Design the port propeller of our survey boat, 150 a year. Ahead, it turns anticlockwise seen from astern, at up to 5,300 rpm with 1.53 N m and 160 N of thrust; it also runs astern.

Datum is the shaft's rear end, measured forward. The shaft is 10 mm, with a flat 4 mm from its axis over the last 35 mm. A dimple in the flat, 4.5 mm wide and 5 mm from the end, takes an M4 set screw. The motor's 58 mm fairing ends at 40 mm, and a collar inside it at 37 mm. The duct has a bore of 92 mm and ends at 11 mm; the set screw must be reachable behind it. Two rubber plugs reach in to 43 mm radius between 13.5 and 20.5 mm. Behind the shaft there are 45 mm of free room. Weed and sand pass through.

At 850 W and 5,300 rpm I choose four left-handed blades, 90 mm across with 72 mm pitch; the tips clear the duct by about 1 mm. The blades' middle lies at 27.5 mm, so the tips pass about 2.5 mm ahead of the plugs.

It is sintered in PA12, axis upright: no mould for 150 a year. A blade carries 40 N some 12 mm outside the hub. On about 45 mm³ that makes 11 MPa, well within PA12.

The hub starts at 54 mm, close to the fairing's size, and tapers to 30 mm, so the flow closes in behind the motor. Its bore has a matching flat 34 mm long. The torque presses on half of it, 2 mm from the axis: 765 N on 102 mm², 7.5 MPa on average and about twice that at the flat's edge.

The set screw's hole, with room for a threaded insert, lies 6 mm behind the duct's end. The screw's tip in the dimple holds the propeller when it pulls astern.

The model, in CadQuery:

```python
"""Port propeller. z runs aft; the datum, the shaft's rear end, lies at z = 149 (SHAFT_END)."""

import math
import cadquery as cq

SHAFT_D = 10
SHAFT_END = 149
SHAFT_FLAT = 1
PROP_D, PROP_PITCH, BLADES, PROP_HUB_D, PROP_HUB_Z, BLADE_Z, SET_SCREW_Z = 90, 72, 4, 30, (114, 153), 121.5, 144  # the blades' tips run ahead of the plugs' barbs, also astern
PROP_CONE = (54, 139)  # the hub fairs the motor's end: its front diameter, and where it runs out
BLADE = [(15, 22, 3.6), (23, 29, 3.1), (32, 35, 2.4), (46, 24, 1.6)]  # radius, chord, thickness


def make_right_propeller():
    front, tail = PROP_HUB_Z

    sections = [
        cq.Workplane(cq.Plane((radius, 0, BLADE_Z), (0, 2 * math.pi * radius, PROP_PITCH), (1, 0, 0)))
        .slot2D(chord, thickness)
        .val()
        for radius, chord, thickness in BLADE
    ]
    disc = cq.Workplane("XY", origin=(0, 0, front)).circle(PROP_D / 2).extrude(tail - front)
    blade = cq.Workplane(obj=cq.Solid.makeLoft(sections)).intersect(disc)

    propeller = (
        cq.Workplane("XZ")
        .polyline([
            (0, front),
            (PROP_CONE[0] / 2, front),
            (PROP_CONE[0] / 2, front + 1.5),
            (PROP_HUB_D / 2, PROP_CONE[1]),
            (PROP_HUB_D / 2, tail),
            (0, tail),
        ])
        .close()
        .revolve(360, (0, 0, 0), (0, 1, 0))
        .faces(">Z")
        .edges()
        .fillet(5)
    )
    for k in range(BLADES):
        propeller = propeller.union(blade.rotate((0, 0, 0), (0, 0, 1), 45 + 360 * k / BLADES))

    flat = (
        cq.Workplane("XY", origin=(SHAFT_D - SHAFT_FLAT + 0.1, 0, front + 1))
        .rect(SHAFT_D, SHAFT_D)
        .extrude(tail - front - 1)
    )
    bore = (
        cq.Workplane("XY", origin=(0, 0, front))
        .circle((SHAFT_D + 0.2) / 2)
        .extrude(SHAFT_END - front)
        .cut(flat)
    )
    propeller = propeller.cut(bore)

    for d, start in ((4.3, 0), (5, PROP_HUB_D / 2 - 6.5)):
        propeller = propeller.cut(
            cq.Workplane("YZ", origin=(start, 0, SET_SCREW_Z)).circle(d / 2).extrude(PROP_HUB_D - start)
        )
    return propeller


result = make_right_propeller().mirror("XZ")
```
